Guests and staff tap a touch screen on top of a delivery robot. This housing frames the screen and joins it to its stand.

Datum: the screen's centre.

- Touch panel: 184 × 114 × 13 mm, its corners rounded to a radius of 6 mm, with four M4 threads in its back on a 75 mm square. Its lead leaves the middle of the back and needs a 20 mm passage.
- Status light: a strip 178 × 6 × 4 mm, its corners rounded to a radius of 2.9 mm, 64 mm above the centre, with a 3 mm lead at its middle.
- Stand: a metal plate 96 wide behind the screen, up to 78 mm above the centre, with holes for the four M4 screws. For the leads it has a 24 mm hole at the centre and a slot 24 mm wide, open at the top, that reaches down to 52 mm above the centre.
- A metal channel, 17 mm wide inside and 214 long, will guard the top edge.
- Screw heads of the stand's foot lie 63 mm below the centre.
- Somebody may shove the top edge with 150 N.
- Wiped daily with kitchen cleaner. Build rate: 300 a year.

Flat front, flat back and two pockets: this can be routed from black ABS sheet in one set-up. At 300 a year that needs no mould, and the sheet's own colour needs no paint.

The thickness is 16 mm. The panel's pocket takes 13, so the glass lies flush, and 3 mm remains behind it. The M4 screws squeeze that 3 mm between panel and stand. Behind the middle of the top edge lies the stand's slot: under a shove there the plastic bridges its 24 mm, at about 1 MPa, and presses on the metal at both sides. A shove on a corner bends the plastic, which reaches 62 mm past the stand's side: 150 N × 62 mm on the 20.7 × 16 mm of solid edge alone gives 10.5 MPa, and ABS yields at about 40. The same 16 mm enters the guard channel with 0.5 mm to spare on each side.

The outline is 220 × 150. Below the panel only 4.7 mm of frame remains, because the foot's screw heads are close. Above it there is room for the light and for 20 mm of solid edge under the channel.

Both pockets are 0.6 mm larger than what they hold. Their corners have radii of 5.5 and 3 mm, which a router's cutter can follow. Holes of 20 and 6 mm pass the leads.

The model, in build123d:

```python
"""Screen housing. The origin is the middle of its lower back edge, 62 mm below the screen's centre; y points up and z out of the front."""

from build123d import *

CLEAR = {3: 3.4, 4: 4.5, 5: 5.5, 6: 6.6, 10: 10.5}  # clearance holes


def mirrored(*points):
    return [(s * x, y) for x, y in points for s in (1, -1)]


def quartered(x, y):
    return mirrored((x, -y), (x, y))


SCREEN_W = 220
SCREEN_H = 150
SCREEN_T = 16
SCREEN_CORNER = 3
PANEL, PANEL_Y = (184, 114, 13), 62
LIGHT_BAR, LIGHT_BAR_Y = (178, 6, 4), 126
SCREEN_POCKETS = [(w + 0.6, h + 0.6, corner, y, depth) for (w, h, depth), corner, y in ((PANEL, 5.5, PANEL_Y), (LIGHT_BAR, 3, LIGHT_BAR_Y))]
VESA, SCREEN_PORT_D, LIGHT_PORT_D = 75, 20, 6  # VESA 75


def shifted(points, x=0, y=0):
    return [(u + x, v + y) for u, v in points]


VESA_HOLES = shifted(quartered(VESA / 2, VESA / 2), y=PANEL_Y)

with BuildPart() as housing:
    with BuildSketch():
        RectangleRounded(SCREEN_W, SCREEN_H, SCREEN_CORNER, align=(Align.CENTER, Align.MIN))
    extrude(amount=SCREEN_T)
    for width, height, corner, y, depth in SCREEN_POCKETS:
        with BuildSketch(Plane.XY.offset(SCREEN_T)):
            with Locations((0, y)):
                RectangleRounded(width, height, corner)
        extrude(amount=-depth, mode=Mode.SUBTRACT)
    for d, places in ((CLEAR[4], VESA_HOLES), (SCREEN_PORT_D, [(0, PANEL_Y)]), (LIGHT_PORT_D, [(0, LIGHT_BAR_Y)])):
        with Locations(*places):
            Hole(d / 2)

result = housing.part
```
